The rear of an aiming head hangs on a fixed steel stud, M10 x 1.5. Turning this part by its knob raises or lowers the head while the load tries to lift it off the stud.

Heights are from the upper face of a thrust bearing that pushes up on the part.

- Bearing: upper washer 15 mm bore, 27.8 mm outside, 3.2 mm thick. It turns with the part, which must centre it.
- A collar closes over the bearing at 4.1 mm, with a 15.2 mm hole; below it there is room 28.5 mm across. With no paddle fitted, the head's weight hangs from the collar.
- A brass-tipped lock screw in the collar presses inward at 15.3 mm.
- Knob: bore 15 mm, from 25 to 43 mm, with a set screw at 31.5 mm. The stud's end passes up through it.
- Push from the bearing: 0.9 kN in use, 1.36 kN at proof. Knob torque at most 3 N m.
- Greased, in clean-room air. 60 a year.

Load comes from below in use and from above when the paddle is off, so the part is a long neck with a flange held between bearing and collar. The flange is 24 mm across and 4 mm thick, which leaves 0.1 mm of play. At its root the proof load gives 1360/(π x 15 x 4) = 7 MPa.

A 3 mm pilot under the flange centres the bearing's upper washer without reaching past it. The neck is 15 mm in diameter and runs up to 43 mm to fill the knob's bore. A flat 0.5 mm deep takes the knob's set screw.

Only the lower 24 mm is threaded. That is 16 turns, ample for this load, and the rest is bored to 10.5 mm so the stud passes freely.

CuSn12 bronze suits a thread that turns on steel under load. The torque is 900 N x 4.5 mm x 0.28 = 1.1 N m. Every diameter shares one axis, so it is turned from bar.

The model, in CadQuery:

```python
"""Height nut. z = 0 is the underside of the flange."""

import cadquery as cq

M5 = 5
M6 = 6
M8 = 8
M10 = 10
CLEAR = {M5: 5.5, M6: 6.6, M8: 9, M10: 10.5}
LEAD_IN = 0.5
WELL_Z = 29  # lower face of the bearing, from the same level of the head as REAR_KNOB_Z
RIM_D, RIM_T, PILOT_L, HEIGHT_THREAD, NECK_FLAT = 24, 4, 3, 24, 0.5  # the height nut's flange lies between bearing and collar
THRUST_BORE = 15  # bore of the shaft washer
THRUST_H = 9  # height
KNOB_BORE = 18
KNOB_SET_Z = 6.5
FLAT_DEPTH, FLAT_L = 1, 9.6  # each knob's set screw bears on a flat
REAR_KNOB_Z = 63
RIM_Z = WELL_Z + THRUST_H
HEIGHT_KNOB_Z = REAR_KNOB_Z - RIM_Z


def screw_flat(d, z, length=FLAT_L, depth=FLAT_DEPTH):
    return cq.Workplane("XY").box(2 * depth, d, length).translate((d / 2, 0, z))


top = HEIGHT_KNOB_Z + KNOB_BORE
nut = (
    cq.Workplane("XY", origin=(0, 0, -PILOT_L))
    .circle(THRUST_BORE / 2)
    .extrude(top + PILOT_L)
    .edges("%CIRCLE")
    .chamfer(LEAD_IN)
    .union(cq.Workplane("XY").circle(RIM_D / 2).extrude(RIM_T))
    .faces(">Z")
    .workplane(origin=(0, 0, top))
    .cboreHole(M10, CLEAR[M10], top + PILOT_L - HEIGHT_THREAD)
    .cut(screw_flat(THRUST_BORE, HEIGHT_KNOB_Z + KNOB_SET_Z, depth=NECK_FLAT))
)

result = nut
```
